- Carries the two bearings of a soil drill's spindle in a flat plate on a rover.
- Datum: the plate's lower face, heights upward.
- Plate: 6 mm thick, bore 48 mm, six M4 threads on a 58 mm circle.
- Bearings: sealed on both sides, 25 × 37 × 7 mm, at −2 to 5 mm and at 16 to 23 mm. The spindle and a 28.6 mm spacer turn between them.
- Below: the spindle's 44 mm collar ends at −5 mm.
- Above: a 38 mm gear hub turns from 23.5 mm up.
- Load: 150 N of upward thrust in work and 300 N at peak; 5 N m of drill torque; some side force from stones.
- Up to 60 rpm, in dust.
- Make one a year.

The drill pushes up, so the flange sits under the plate. Thrust then presses it home, and the six M4 screws carry only the drill's weight, side loads and the pull when it is drawn out. The flange is 68 mm across and 4 mm thick.

A 48 mm spigot, 0.02 mm under size on the radius, centres the housing in the plate and runs up to 23 mm. It ends flush with the upper bearing, half a millimetre below the gear's hub.

Inside, a land with a 33 mm bore lies between two 37 mm seats. Each outer ring has a 2 mm shoulder to bear on: the lower bearing takes the thrust, and the upper one the weight when the drill is pulled out. The land also clears the spacer by 2.2 mm. The seats have a light press fit.

All faces are round, so I turn it from 6061-T6 bar from both ends and then drill the flange.

CAD program (FreeCAD, mm):

```python
"""Drill housing; z points up, and the plate's lower face, the brief's datum, lies at z = 287."""

import math
import FreeCAD as App
import Part
from FreeCAD import Vector

SLIP = 0.02  # off a spigot's radius
TIGHT = 0.01  # on a radius: a pressed spigot's or seat's interference, or the play of a journal
EDGE = 0.4
CLEAR = {3: 3.4, 4: 4.5, 5: 5.5, 6: 6.6, 8: 9, 10: 10.1}
DRILL_Z = 287
DRILL_BEARINGS, DRILL_PCD = (285, 303), 58
DRILL_HOUSING = [(18.5 - TIGHT, DRILL_Z - 4), (34, DRILL_Z - 4), (34, DRILL_Z), (24 - SLIP, DRILL_Z), (24 - SLIP, 310), (18.5 - TIGHT, 310), (18.5 - TIGHT, DRILL_BEARINGS[1]), (16.5, DRILL_BEARINGS[1]), (16.5, DRILL_BEARINGS[0] + 7), (18.5 - TIGHT, DRILL_BEARINGS[0] + 7)]


def polar(r, degrees):
    return r * math.cos(math.radians(degrees)), r * math.sin(math.radians(degrees))


def circle(pcd, count):
    return [polar(pcd / 2, k * 360 / count) for k in range(count)]


def broken(section, edge=EDGE):
    """A half section, anticlockwise, with a chamfer on each square outside corner."""
    points = [Vector(r, z, 0) for r, z in section]
    out = []
    for a, b, c in zip(points[-1:] + points[:-1], points, points[1:] + points[:1]):
        u, v = (b - a).normalize(), (c - b).normalize()
        sharp = u.cross(v).z > 0.99
        out += [b - u * edge, b + v * edge] if sharp else [b]
    return [(p.x, p.y) for p in out]


def turned(section, edge=EDGE):
    points = [Vector(r, 0, z) for r, z in broken(section, edge)]
    half = Part.Face(Part.makePolygon(points + points[:1]))
    return half.revolve(Vector(0, 0, 0), Vector(0, 0, 1), 360)


def drill(shape, points, top, d, depth):
    return shape.cut([Part.makeCylinder(d / 2, depth, Vector(x, y, top - depth)) for x, y in points])


housing = turned(DRILL_HOUSING)
housing = drill(housing, circle(DRILL_PCD, 6), DRILL_Z, CLEAR[4], 4)

result = housing
Part.show(result)
```
